Two identical fingers pinch a coated ferrite ring from opposite sides while wire is wound on it. Design one finger.

Datum: the ring's axis, and z = 0 at its underside. The ring is nominally 25 mm across and 8 mm high, but comes from 24.6 x 7.7 to 25.6 x 8.6. The finger sits on a metal bar whose flat face is 23.5 mm from the axis when closed, and spans z = -2.5 to 11.5. The bar is 8 mm thick, with holes for M3 at 4 mm to each side of the middle, at z = 4.5.

Each jaw closes with 120 N and opens by 5 mm. The ring is lowered in from above. Winding pulls it down with 270 N, for moments 810 N, shared by both fingers. At the ring's edge, keep within 30 degrees of the middle on one side and 16 on the other, where a wire hangs. A nipper's jaws pass under the finger, with their top at z = -5.5. The coating must not chip. 240 a year.

Acetal is softer than the ferrite's coating and slides well, and a milled block suits 240 a year.

A ledge reaches 3 mm under the ring and carries the pull. With its edge broken, the two ledges offer about 41 mm². The two claws add 139 N to the pull, so 270 N gives 10 MPa, and the peak 23 MPa; acetal yields at about 65 MPa. Above the ring, a claw slopes at 30 degrees to the axis and meets the top edge. It turns 120 N of squeeze into about 69 N downward. The groove between them is cut 0.8 mm wider than the ring's radius, so the ring touches only ledge and claw, and its size may vary.

The finger covers 28 degrees on one side and 14 on the other, where a fillet brings it to 15.7 at the ring's edge. It is 14 mm wide at the bar, where two blind M3 threads take screws from outside. A 0.8 mm chamfer on top leads the ring in.

The model, in FreeCAD:

```python
"""Clamp finger. The z axis is the ring's axis, and the ring's underside lies at z = 135.5."""

import math
import FreeCAD as App
import Part
from FreeCAD import Vector

SIDES = (-1, 1)
PITCH = 0.5  # M3, ISO 261, coarse


def polar(radius, angle):
    return radius * math.cos(math.radians(angle)), radius * math.sin(math.radians(angle))


RING_OD = 25
RING_H = 8
RING_Z = 140
BAR_X = (22.5, 30.5)
BAR_H = 14
CLAMP_AJAR = 1
LEDGE_Z, RING_TOP = RING_Z - 4.5, RING_Z - 4.5 + RING_H
FINGER_Z, FINGER_BACK, FINGER_HALF = (131, RING_Z + BAR_H / 2), BAR_X[0] + CLAMP_AJAR, 7
FINGER_ARC, FINGER_KNEE = (-28, 14), 14  # ARC: degrees of the ring that a finger covers; short on the side where the wire hangs
LEDGE_R, GROOVE_R, CLAW_R, CLAW_ANGLE = RING_OD / 2 - 3, RING_OD / 2 + 0.8, RING_OD / 2 - 1.5, 30  # for coated cores of 24.6 x 7.7 to 25.6 x 8.6
CLAW_Z = [RING_TOP + (RING_OD / 2 - radius) / math.tan(math.radians(CLAW_ANGLE)) for radius in (GROOVE_R, CLAW_R)]
LEDGE_CHAMFER, CLAW_CHAMFER = 0.5, 0.8
BOLT_SIZE, BOLT_LENGTH, BOLT_GRIP = 3, 14, BAR_X[1] - BAR_X[0]
BOLT_POINTS = [Vector(FINGER_BACK, s * 4, RING_Z) for s in SIDES]  # x points away from the ring
groove = True

(low, top), (finish, start) = FINGER_Z, FINGER_ARC
corner = polar(RING_OD / 2, start)
right = [polar(LEDGE_R - 1, finish), (FINGER_HALF / math.tan(math.radians(-finish)), -FINGER_HALF), (FINGER_BACK, -FINGER_HALF)]
left = [(FINGER_BACK, FINGER_HALF), (FINGER_KNEE, FINGER_HALF), corner, polar(LEDGE_R - 1, start)]
ledge = [(LEDGE_R, LEDGE_Z - LEDGE_CHAMFER), (LEDGE_R + LEDGE_CHAMFER, LEDGE_Z), (GROOVE_R, LEDGE_Z)]
claw = [(GROOVE_R, CLAW_Z[0]), (CLAW_R, CLAW_Z[1]), (CLAW_R, top - CLAW_CHAMFER), (CLAW_R + CLAW_CHAMFER, top)]
section = ledge + claw if groove else [(LEDGE_R, LEDGE_Z), (CLAW_R, LEDGE_Z), (CLAW_R, top)]

outline = [Vector(x, y, low) for x, y in right + left]
finger = Part.Face(Part.makePolygon(outline + outline[:1])).extrude(Vector(0, 0, top - low))
middle = Vector(*corner, (low + top) / 2)
finger = finger.makeFillet(3.2, [e for e in finger.Edges if e.CenterOfMass.distanceToPoint(middle) < 0.01])

# Drawn on the -x side, so that the seam of the turned faces stays clear of the finger
turned = [Vector(-radius, 0, z) for radius, z in ((0, low), (LEDGE_R, low), *section, (0, top))]
ring_space = Part.Face(Part.makePolygon(turned + turned[:1])).revolve(Vector(0, 0, 0), Vector(0, 0, 1), 360)
finger = finger.cut(ring_space)

# Blind tapped holes: threaded 2 pitches past the screw and drilled 2 more
depth = math.ceil(2 * (BOLT_LENGTH - BOLT_GRIP + 2 * PITCH)) / 2
inward = Vector(-1, 0, 0)
for point in BOLT_POINTS:
    finger = finger.cut(Part.makeCylinder(BOLT_SIZE / 2, depth, point, inward))
    finger = finger.cut(Part.makeCylinder((BOLT_SIZE - PITCH) / 2, depth + 2 * PITCH, point, inward))

result = finger
Part.show(result)
```
